Design the cover that closes the front of a mobile robot's base, 60 a year. Heights are from the floor. The body is 570 mm wide with corners of radius 68, and the cover runs round both corners to side doors whose edges begin 82.3 mm behind the front plane. It must leave a scanner's view free above 178 mm and a rubber bumper free below 54. Behind it, 1.5 mm inside the front plane, stands a steel flange 430 mm wide with two M3 threads, 182 either side of the middle and 67 up. A 6 mm plate, its top at 178, ends 2 mm inside the body's outline. Each corner carries a light behind a window 18 mm high, centred 70 up, from 10° to 85° round from the side. Hands and shoes touch it; the bumper takes the collisions.

One strip of 1.5 mm DC01 does the job: laser-cut flat with its windows and holes, then rolled at two corners to 66.5 mm inside. At 60 a year a pressing tool would never pay, and two broad bends need none.

The strip is 124 mm high and fills the room between bumper and scanner view. Its ends stop 81.7 mm behind the front, which leaves a 0.6 mm seam to the doors. The sheet lies flat on the steel flange, so two M3 screws in 3.4 mm holes are enough. Higher up, the plate's edge stands 0.5 mm behind it and backs it against a knock.

Below each light window 7 mm of sheet remains. The cut edges of outline and windows are broken by 0.3 on both sides, because people handle them. Powder coating follows.

CAD program (build123d, mm):

```python
"""Front skirt. Z = 0 is the floor; the origin lies in the middle of the body, 373 behind the front plane, which faces -Y."""

from build123d import *

WIDTH, LENGTH, CORNER = 570, 746, 68  # plan of the whole body
CLEAR = {2: 2.4, 2.5: 2.9, 3: 3.4, 4: 4.5, 5: 5.5, 6: 6.6, 8: 9, 10: 11}  # ISO 273 clearance holes
EDGE_BREAK = 0.3  # brushed onto the cut edges of covers and plates that a hand meets
CUT = Mode.SUBTRACT
ADD = Mode.ADD
UP = (Align.CENTER, Align.CENTER, Align.MIN)
FLIP = Rot(180, 0, 0)


def facing(point, normal, x_dir=None):
    return Location(Plane(origin=point, x_dir=x_dir, z_dir=normal))


def raised(places, by):
    return [p * Pos(0, 0, by) for p in places]


def disc(d, z0, z1, mode=ADD, at=(Location(),)):
    with Locations(*raised(at, min(z0, z1))):
        Cylinder(d / 2, abs(z1 - z0), align=UP, mode=mode)


def holes(places, d, depth):
    """Plain or tapped holes, down from each place."""
    disc(d, -depth, 0, CUT, places)


def folded(plane, points, thickness, radius, start, end):
    """Bent sheet: points follow its middle in the plane, radius is the inner one, and it runs from start to end along the normal."""
    with BuildLine(mode=Mode.PRIVATE) as middle:
        FilletPolyline(*points, radius=radius + thickness / 2)
    path = middle.wire()
    edge = Edge.make_line(*(path @ 0 + (path % 0).cross(Vector(0, 0, s * thickness / 2)) for s in (-1, 1)))
    strip = Sketch() + Shell.sweep(edge, path).faces()
    extrude(plane.offset(start) * strip.face(), amount=end - start, dir=plane.z_dir)


def break_edges(sheet, thickness, size):
    """Chamfers the cut edges on both sides of a sheet, all but those of round holes; with no size it stays the blank, as cut."""
    sides = [face for face in sheet.faces() if 2 * face.area > thickness * sum(edge.length for edge in face.edges())]
    rims = [edge for face in sides for edge in face.edges() if not edge.is_closed]
    if size:
        chamfer([edge for edge in rims if rims.count(edge) == 1], size)


SHEET = 1.5
SEAM_Y = 291
SEAM = 0.6
HALF_W, HALF_L = WIDTH / 2, LENGTH / 2
CORNER_AT = (HALF_W - CORNER, HALF_L - CORNER)
SKIRT_LOW, SKIRT_TOP, SKIRT_SCREWS = 54, 178, (182, 67)
LENS_H = 18
LENS_FROM = 10
LENS_TO = 85
SKIRT_LENS_Z = 70
CHARGE_Z = 72
CHARGE_SCREWS = 62


def on_front(x, z, proud=0):
    """A place on the front face: X to the right, Y up, Z out."""
    return facing((x, -HALF_L - proud, z), (0, -1, 0), (1, 0, 0))


HALF_TURN = Rot(0, 0, 180)


def skirt_screws():
    return [on_front(x * SKIRT_SCREWS[0], SKIRT_SCREWS[1]) for x in (-1, 1)]


def charge_screws():
    return [on_front(x * CHARGE_SCREWS, CHARGE_Z) for x in (-1, 1)]


def end_path(inset):
    x, y = HALF_W - inset, HALF_L - inset
    return [(-x, -SEAM_Y - SEAM / 2), (-x, -y), (x, -y), (x, -SEAM_Y - SEAM / 2)]


def corner_arc(r0, r1, a0, a1, z0, z1, mode=ADD, at=Location()):
    """Part of a ring about Z, between two angles."""
    section = Face(Wire.make_polygon([(r0, 0, z0), (r1, 0, z0), (r1, 0, z1), (r0, 0, z1)]))
    add(at * Rot(0, 0, a0) * Solid.revolve(section, a1 - a0, Axis.Z), mode=mode)


def lens_places(z):
    """The two front corners; angles run from the side toward the front."""
    return [Pos(CORNER_AT[0], -CORNER_AT[1], z) * FLIP, Pos(-CORNER_AT[0], -CORNER_AT[1], z) * HALF_TURN]


def end_shell(z0, z1, lens_z):
    folded(Plane.XY, end_path(SHEET / 2), SHEET, CORNER - SHEET, z0, z1)
    for at in lens_places(lens_z):
        corner_arc(CORNER - 5, CORNER + 5, LENS_FROM, LENS_TO, -LENS_H / 2, LENS_H / 2, CUT, at)


rear = False
edge = EDGE_BREAK

with BuildPart() as skirt:
    end_shell(SKIRT_LOW, SKIRT_TOP, SKIRT_LENS_Z)
    break_edges(skirt, SHEET, edge)
    holes(skirt_screws(), CLEAR[3], SHEET)
    if rear:
        holes(charge_screws(), CLEAR[4], SHEET)
        holes([on_front(0, CHARGE_Z)], 12, SHEET)

result = skirt.part
```
